The underside of a survey drone's starboard wing is one smooth skin, 60 a year, that works with the upper skin and the inner webs as a closed shell. With x aft from the nose, y to starboard and z up from the ground, it runs from the root at y 124.5 to the tip at y 1372, meets the upper skin at z 423, follows a section from x 700 to 1014 at the root and x 722 to 1014 at the tip, and lies on webs at x 770, 817, 864 and 928. An aileron fills the trailing edge from y 735 outward with its nose at x 934, a servo lid of 56 × 61 mm sits round (898, 867), a lock screw goes in from below at (794, 200), the air load is about 660 Pa at 3 g, and the skin sees -15 to 60 °C.

A skin 1.25 m long with one open side suits forming: it lifts straight off a simple mould, which 60 a year can pay for. I use ABS with a 1.2 mm wall, bonded to ribs and webs.

The webs keep the panels narrow. Across the widest, about 82 mm between the last web and the trailing edge, 660 Pa bends the wall to only about 2 MPa.

After forming, a router cuts the edges and openings. The skin ends at x 938 along the aileron, so it reaches 4 mm over the aileron's nose and shrouds the gap. The servo opening is about 57 × 63 mm, a little larger than the lid, with 1.6 mm corners that a small cutter can follow. A 9 mm hole passes the lock screw's head and the key.

CAD program (CadQuery, mm):

```python
"""Right lower skin."""

import cadquery as cq

BOND = 0.15  # glue line round skins and frames
CORNER = 1.6
RIB_PLY = 3
WING_Z, ROOT_Y, TIP_Y, WING_TE = 423, 124, 1372, 1014
WING_SKIN = 1.2
SKIN_RUN_OUT = 2.3
ROOT_FOIL = (700, 790, 868, WING_TE, 26, 0.145, 25, 0.11)
TIP_FOIL = (722, 800, 868, WING_TE, 27, 0.145, 19.5, 0.11)
PANEL_Y = ROOT_Y + 0.5
SPAR_X = 794
LOCK_Y = 200
LOCK_HOLE = 9
RIB_Y = [PANEL_Y, 330, 530, 729, 1049, TIP_Y - RIB_PLY]  # inboard faces
AILERON_X = 944
AILERON_Z = 424.2
AILERON_L = 313
SHROUD_X = 938
BUSH_L = 4
BRIDGE_T = 4.6
BRIDGE_Y = RIB_Y[4] + RIB_PLY - BUSH_L / 2  # the middle bush locates the aileron, which has 2.7 to grow at each end
AILERON_Y = [BRIDGE_Y + way * (BRIDGE_T + AILERON_L) / 2 for way in (-1, 1)]
ARM_T = 4
ROD_CENTRES = 55
LID_X = 8.5
LID = (-20.5, 35.5, -57, 4)


def between(a, b, share):
    return tuple(u + (v - u) * share for u, v in zip(a, b))


def wing_foil(y):
    return between(ROOT_FOIL, TIP_FOIL, (y - ROOT_Y) / (TIP_Y - ROOT_Y))


def lower_section(y, inset=0, end=WING_TE, edge=1.0):
    """The lower half of a wing section, outside up, or the room inset in it; it is cut square at end."""
    nose, crest, wedge, tail, _, _, high, slope = wing_foil(y)
    nose, back = nose + inset, wedge - crest
    top, knee = high - inset, edge + slope * (tail - wedge) - inset
    return (
        cq.Workplane("XZ", origin=(0, -y, WING_Z))
        .moveTo(nose, 0)
        .bezier([(nose, 0), (nose, 0.55 * top), (nose + 0.4 * (crest - nose), top), (crest, top)])
        .bezier([(crest, top), (crest + 0.4 * back, top), (wedge - 0.3 * back, knee + 0.3 * back * slope), (wedge, knee)])
        .lineTo(end, knee - slope * (end - wedge))
        .lineTo(end, 0)
        .close()
        .val()
    )


def wing_body(y0, y1, inset=0, end=WING_TE):
    return cq.Workplane(obj=cq.Solid.makeLoft([lower_section(y, inset, end) for y in (y0, y1)], True))


def opening(x0, x1, y0, y1):
    """A cutter with rounded corners, for an opening given by its place in the wing."""
    return (
        cq.Workplane("XY", origin=((x0 + x1) / 2, -(y0 + y1) / 2, WING_Z - 10))
        .rect(abs(x1 - x0), abs(y1 - y0))
        .extrude(100)
        .edges("|Z")
        .fillet(CORNER)
    )


def lid_window():
    """The opening round the aileron servo's lid."""
    frame = cq.Plane(
        origin=(AILERON_X, AILERON_Y[0] + ARM_T / 2, AILERON_Z),
        xDir=(ROOT_FOIL[7], 0, -1),
        normal=(0, 1, 0),
    )
    a, b = (
        frame.toWorldCoords((LID_X + 0.7, ROD_CENTRES - y, z))
        for y, z in ((LID[0], LID[2]), (LID[1], LID[3]))
    )
    return opening(a.x - 0.8, b.x + 0.8, a.y - 0.8, b.y + 0.8)


def aileron_bay():
    y = RIB_Y[3] + RIB_PLY - 0.8
    return opening(SHROUD_X, SHROUD_X + 100, y, y + 700)


def make_lower_skin_right():
    """It lies outside up, as it is formed: turned over about the line y 0, z 423, so that here y runs to port and z down."""
    above_bond = (
        cq.Workplane("XY", origin=(600, -1500, WING_Z + BOND / 2))
        .box(500, 1500, 50, centered=False)
    )
    lock_hole = (
        cq.Workplane("XY", origin=(SPAR_X, -LOCK_Y, WING_Z))
        .circle(LOCK_HOLE / 2)
        .extrude(50)
    )
    return (
        wing_body(PANEL_Y, TIP_Y)
        .intersect(above_bond)
        .cut(wing_body(PANEL_Y - 5, TIP_Y + 5, WING_SKIN, WING_TE - SKIN_RUN_OUT))
        .cut(aileron_bay())
        .cut(lid_window())
        .cut(lock_hole)
    )


result = make_lower_skin_right()
```
